- Curls a robot finger's tip as the finger bends at its knuckle. Datum: the knuckle pin's axis, x along the straight finger, z toward the back of the hand.
- One end turns on a fixed plastic stud at x −3.2, z −3.8 mm. The other turns on a stud of the fingertip, at x 26.8, z 3.8 when straight. Both are 3.2 mm across.
- The fingertip hinges on a 2 mm pin at x 30, z 0. The knuckle pin is 3 mm. Both pins cross the link's plane.
- Over 85° of bend, the line between the studs comes within 2.9 mm of the knuckle pin's centre and 2.4 mm of the hinge pin's.
- Side room: 1.6 mm.
- Load: 100 N, pushing.
- 500 a year.

The studs fix the hole distance at 30.96 mm; the two pins limit the width. The knuckle pin leaves 2.9 − 1.5 = 1.4 mm beside the centreline, and the hinge pin 2.4 − 1.0 = 1.4 mm. A bar 2.4 mm wide keeps about 0.2 mm from both.

Such a thin bar under a push might buckle, which rules out plastic. In stainless steel 304, 1 mm thick, it buckles at about 390 N, nearly four times the load. One millimetre also leaves play in the 1.6 mm gap.

The ends widen to 5.4 mm round 3.4 mm holes, so 1 mm of metal surrounds each stud and the link turns freely. Pressure on the stud is 100 / 3.2 = 31 MPa.

It is flat, so it is laser-cut and then tumbled, which takes off burrs that would wear the plastic studs.

The part in FreeCAD (millimetres):

```python
"""Finger link, drawn lying flat: the origin is the centre of the fixed stud's hole, not the knuckle pin; x runs to the fingertip's stud, z through the thickness."""

import math
import FreeCAD as App
import Part
from FreeCAD import Vector

X = Vector(1, 0, 0)
PROXIMAL_L = 30
CRANK_R = 5
CRANK_START = 40
LINK_T = 1
STUD_D = 3.2
TIP_STUD = Vector(-math.sin(math.radians(CRANK_START)), 0, math.cos(math.radians(CRANK_START))) * CRANK_R
ROOT_STUD = Vector(TIP_STUD.x, 0, -TIP_STUD.z)
LINK_SPAN = X * PROXIMAL_L + TIP_STUD - ROOT_STUD

span = LINK_SPAN.Length
eye_r = STUD_D / 2 + 1.1
half_w = 2.4 / 2
neck_x = math.sqrt(eye_r**2 - half_w**2)  # where the bar's sides meet the eye

root_top = Vector(neck_x, half_w, 0)
root_bottom = Vector(neck_x, -half_w, 0)
tip_bottom = Vector(span - neck_x, -half_w, 0)
tip_top = Vector(span - neck_x, half_w, 0)

outline = Part.Wire([
    Part.Arc(root_top, Vector(-eye_r, 0, 0), root_bottom).toShape(),
    Part.LineSegment(root_bottom, tip_bottom).toShape(),
    Part.Arc(tip_bottom, Vector(span + eye_r, 0, 0), tip_top).toShape(),
    Part.LineSegment(tip_top, root_top).toShape(),
])
link = Part.Face(outline).extrude(Vector(0, 0, LINK_T))

for x in (0, span):
    link = link.cut(Part.makeCylinder(STUD_D / 2 + 0.1, LINK_T + 2, Vector(x, 0, -1)))

result = link
Part.show(result)
```
